We need the lever plate that turns pin force into torque on a grab shell. Places are mm outward and upward from the shell's pivot.

A 35 mm pivot pin passes at (0, 0) and a 32 mm cylinder pin at (19, 97). The shell's cross tube, 70 mm in diameter, is at (85, 19). A 6 mm skin rests on top of the tube, starting 6° outward of its crown and falling outward at 6°.

Across the grab there are 16 mm between the neighbouring link eye and the frame's pivot boss, and both move against the lever. Worst case, one shell jammed at full pressure, the cylinder pin loads this plate with 92 kN. The bores must line up with other plates on the same pins after welding. Three per grab, 450 a year.

The pin eye sets the steel. With a 28 mm lobe round a 32 mm bore in 12 mm plate, 92 kN passes through 24 × 12 = 288 mm², which is about 320 MPa. S355 would be close to yield, so I take 450 HB wear plate. Plate of 15 mm would leave only 1 mm in the 16 mm gap; 12 mm leaves 4 mm, to be shared between the two moving neighbours.

The outline is a triangle of lobes: 28 mm at the cylinder pin, 33 mm at the pivot and 45 mm round the tube. The plate hooks over the inner side of the tube for nearly 200°, and a 17 mm foot rests on the skin, so it slides on along the tube with the skin in place and has a long weld.

It is laser cut, and both pin bores are machined while it is loose. Mandrels through them then hold it in line during welding.

The model, in build123d:

```python
"""Outer lever."""

from math import acos, atan2, cos, degrees, hypot, radians, sin, tan
from build123d import *

TUBE_AT = (85, 19)  # shell tube, from the pivot
LEVER_AT = (19, 97)  # cylinder pin, from the pivot: its arm is 97 open and 35.6 shut
MAIN_D, PIN_D = 35, 32  # pivot pins, and lever and link pins
SKIN_T = 6
SKIN_R = 18
SKIN_K = 0.43
SKIN_SLOPE, SKIN_FLATS, SKIN_BENDS = 6, (89, 21, 24, 63, 16, 16), (11, 11, 15, 20, 15, 12)
TUBE_D = 70
TUBE_PLAY = 0.4
EAR_COLLAR_R = 45
LEVER_T, LEVER_R, LEVER_LOBE_R, LEVER_FOOT = 12, 28, 33, 17


def polar(origin, length, angle):
    return origin[0] + length * cos(radians(angle)), origin[1] + length * sin(radians(angle))


def skin_point(along, out=0):
    """Point and heading so far along the skin's flat blank, and so far out from its inner face."""
    heading = -SKIN_SLOPE
    point = polar(TUBE_AT, TUBE_D / 2, heading + 90)
    for flat, bend in zip(SKIN_FLATS, SKIN_BENDS):
        if along <= flat + 1e-6:
            break
        centre = polar(polar(point, flat, heading), SKIN_R, heading - 90)
        along -= flat + radians(bend) * (SKIN_R + SKIN_K * SKIN_T)
        heading -= bend
        point = polar(centre, SKIN_R, heading + 90)
    return polar(polar(point, along, heading), out, heading + 90), heading


def closed_face(bends):
    """A face of arcs (start, middle, end) and sharp corners (point,), joined by straight lines."""
    edges = []
    for here, after in zip(bends, bends[1:] + bends[:1]):
        if len(here) == 3:
            edges.append(Edge.make_three_point_arc(*here))
        if (Vector(here[-1]) - Vector(after[0])).length > 1e-5:
            edges.append(Edge.make_line(here[-1], after[0]))
    face = Face(Wire(edges))
    return face if face.normal_at().Z > 0 else -face


def rounded(*corners):
    """A polygon of corners (x, y) or (x, y, radius)."""
    bends = []
    for before, here, after in zip(corners[-1:] + corners[:-1], corners, corners[1:] + corners[:1]):
        point = Vector(here[:2])
        if len(here) == 2:
            bends.append((point,))
            continue
        back, on = (Vector(before[:2]) - point).normalized(), (Vector(after[:2]) - point).normalized()
        half = radians(back.get_angle(on)) / 2
        leg = here[2] / tan(half)
        bends.append((point + back * leg, point + (back + on).normalized() * (here[2] / sin(half) - here[2]), point + on * leg))
    return closed_face(bends)


def wrapped(*lobes):
    """An outline that runs anticlockwise over corners (x, y), round lobes (x, y, radius) and through hollows (x, y, -radius)."""
    lobes = [(*lobe, 0)[:3] for lobe in lobes]
    normals = [degrees(atan2(b[1] - a[1], b[0] - a[0]) - acos((a[2] - b[2]) / hypot(b[0] - a[0], b[1] - a[1]))) for a, b in zip(lobes, lobes[1:] + lobes[:1])]
    bends = []
    for lobe, start, end in zip(lobes, normals[-1:] + normals[:-1], normals):
        sweep = (end - start) % 360 if lobe[2] > 0 else -((start - end) % 360)
        bends.append([polar(lobe, lobe[2], start + sweep * f) for f in ((0, 0.5, 1) if lobe[2] else (0,))])
    return closed_face(bends)


def tube_seat(foot, lower):
    """What is cut from a plate that sits on the tube and ends at the angle `lower`, and lies on the skin for the length `foot`."""
    over = [skin_point(0, SKIN_T)[0], skin_point(foot, SKIN_T)[0]] if foot else []
    top = skin_point(foot, SKIN_T + 3 if foot else 15)[0]
    return rounded(TUBE_AT, polar(TUBE_AT, 100, lower), (250, -50), polar(top, 100, -SKIN_SLOPE), top, *over[::-1])


def make_shell_arm(lobes, holes, seat=None):
    """A plate that is welded on the shell tube, with bores (place, diameter); without a seat it rings the tube."""
    with BuildPart() as arm:
        with BuildSketch():
            add(wrapped(*lobes))
            if seat:
                add(seat, mode=Mode.SUBTRACT)
            with Locations(TUBE_AT):
                Circle((TUBE_D + TUBE_PLAY) / 2, mode=Mode.SUBTRACT)
            for place, diameter in holes:
                with Locations(place):
                    Circle(diameter / 2, mode=Mode.SUBTRACT)
        extrude(amount=LEVER_T)
    return arm.part


def lever_back():
    return [skin_point(LEVER_FOOT, SKIN_T + 3)[0], (*LEVER_AT, LEVER_R)]


lobes = [(*TUBE_AT, EAR_COLLAR_R), polar(TUBE_AT, 60, 0), *lever_back(), (0, 0, LEVER_LOBE_R)]

result = make_shell_arm(lobes, [((0, 0), MAIN_D), (LEVER_AT, PIN_D)], tube_seat(LEVER_FOOT, -80))
```
